Job: fix a landing leg to the underside of a spraying aircraft's hub plate, so that the leg can be taken out again.

Datum: where the leg's axis meets the plate's underside.

1. The leg is a tube, 18 mm outside and 16 mm inside, leaning outward by 18° from the vertical. Its upper end stops 10 mm from the datum along the axis.
2. The plate is 2 mm thick. M3 x 8 screws come down through it, 7 mm inboard and outboard of the datum and 14.5 mm to either side.
3. At full take-off mass the ground pushes up with 61 N, 119 mm outboard of the datum. In flight a tank and a battery hang on the legs, and each leg pulls down with about 75 N.
4. Mud, spray and sun.
5. Four per aircraft, 1,200 a year.

The ground's push gives 61 N x 119 mm = 7.3 N m at the plate. It presses the foot's outboard edge up and pulls on the two inboard screws, about 20 mm away: 7,300 / (2 x 20) = 180 N each, which is light for M3.

The socket is milled from 6061-T6 and anodised. Its foot, 26 x 38 mm, is cut at 18° to the bore, and that sets the leg's lean. The cut leaves the foot thickest inboard, where the screws pull and find full thread.

A 22 mm barrel runs to 34 mm from the datum. Its 18.1 mm bore grips 24 mm of the leg. Above it the bore narrows to 14 mm, so the whole wall of the tube lands on a shoulder. A 1.2 mm slit and one M3 screw near the mouth close the barrel on the leg and let it go again. At 0.5 N m the screw pulls with about 0.5 / (0.2 x 0.003) = 830 N, so friction should hold the 75 N in flight.

CAD program (CadQuery, mm):

```python
"""Leg socket. Z is the leg's axis, and the origin lies on the lower plate, against which the foot is cut at the splay."""

import math

import cadquery as cq

FIT = 0.1  # play of a tube in its open clamp
M3_CLEAR = 3.4
SLIT, SAW_D, LEAD_IN = 1.2, 32, 0.5  # clamp slits and the saw whose arc ends them
SPLAY = 18
LEG_D = 18
LEG_SOCKET_D, LEG_SOCKET_L, LEG_SOCKET_SEAT, LEG_SOCKET_BORE = 22, 34, 10, 14
FOOT_T, FOOT_W, FOOT_L, FOOT_CORNER = 7, 26, 38, 5
FOOT_SCREWS = [(x, y) for x in (-7, 7) for y in (-14.5, 14.5)]
EAR_AT, EAR_W, EAR_D, EAR_SET = 13.5, 10, 7, 5  # the clamp ears on the legs: from the axis, across, round the screw, from the mouth

LEG_SAW = LEG_D / 2 - 1 + SAW_D / 2
SOCKET_EAR_Z, SOCKET_SAW_Z = EAR_SET - LEG_SOCKET_L, -FOOT_T - SAW_D / 2 - 1

splay = math.radians(SPLAY)
plate = cq.Plane(
    origin=(0, 0, 0),
    xDir=(math.cos(splay), 0, -math.sin(splay)),
    normal=(math.sin(splay), 0, math.cos(splay)),
)

foot = (
    cq.Workplane("XY", origin=(0, 0, -FOOT_T))
    .rect(FOOT_W, FOOT_L)
    .extrude(2 * FOOT_T)
    .edges("|Z")
    .fillet(FOOT_CORNER)
    .cut(cq.Workplane(plate).rect(2 * FOOT_L, 2 * FOOT_L).extrude(2 * FOOT_T))
)
barrel = (
    cq.Workplane("XY", origin=(0, 0, -LEG_SOCKET_L))
    .circle(LEG_SOCKET_D / 2)
    .extrude(LEG_SOCKET_L - FOOT_T)
)
# A clamp ear: round about its screw, and running back to the axis
ear = (
    cq.Workplane("XZ")
    .center(EAR_AT / 2, SOCKET_EAR_Z)
    .slot2D(EAR_AT + EAR_D, EAR_D)
    .extrude(EAR_W / 2, both=True)
)

# The leg's seat with the lead-in chamfer at its mouth, and the narrower bore above
leg_r = (LEG_D + FIT) / 2
bore = (
    cq.Workplane("XZ")
    .polyline([
        (0, FOOT_T),
        (LEG_SOCKET_BORE / 2, FOOT_T),
        (LEG_SOCKET_BORE / 2, -LEG_SOCKET_SEAT),
        (leg_r, -LEG_SOCKET_SEAT),
        (leg_r, -LEG_SOCKET_L + LEAD_IN),
        (leg_r + LEAD_IN, -LEG_SOCKET_L),
        (0, -LEG_SOCKET_L),
    ])
    .close()
    .revolve(360, (0, 0, 0), (0, 1, 0))
)

# The clamp slit: what the saw sweeps between two centres
saw_end = -LEG_SOCKET_L - SAW_D
saw_cut = (
    cq.Workplane("XZ")
    .center(LEG_SAW, (SOCKET_SAW_Z + saw_end) / 2)
    .slot2D(SOCKET_SAW_Z - saw_end + SAW_D, SAW_D, 90)
    .extrude(SLIT / 2, both=True)
)

# Across the slit: the M3 thread and the clearance hole
clamp = cq.Workplane("XZ", origin=(EAR_AT, 0, SOCKET_EAR_Z))
thread = clamp.circle(3 / 2).extrude(EAR_W / 2 + 1)
clearance = clamp.circle(M3_CLEAR / 2).extrude(-(EAR_W / 2 + 1))

foot_screws = cq.Workplane(plate).pushPoints(FOOT_SCREWS).circle(3 / 2).extrude(-12)  # M3

result = (
    foot.union(barrel)
    .union(ear)
    .cut(bore)
    .cut(saw_cut)
    .cut(thread)
    .cut(clearance)
    .cut(foot_screws)
)
```
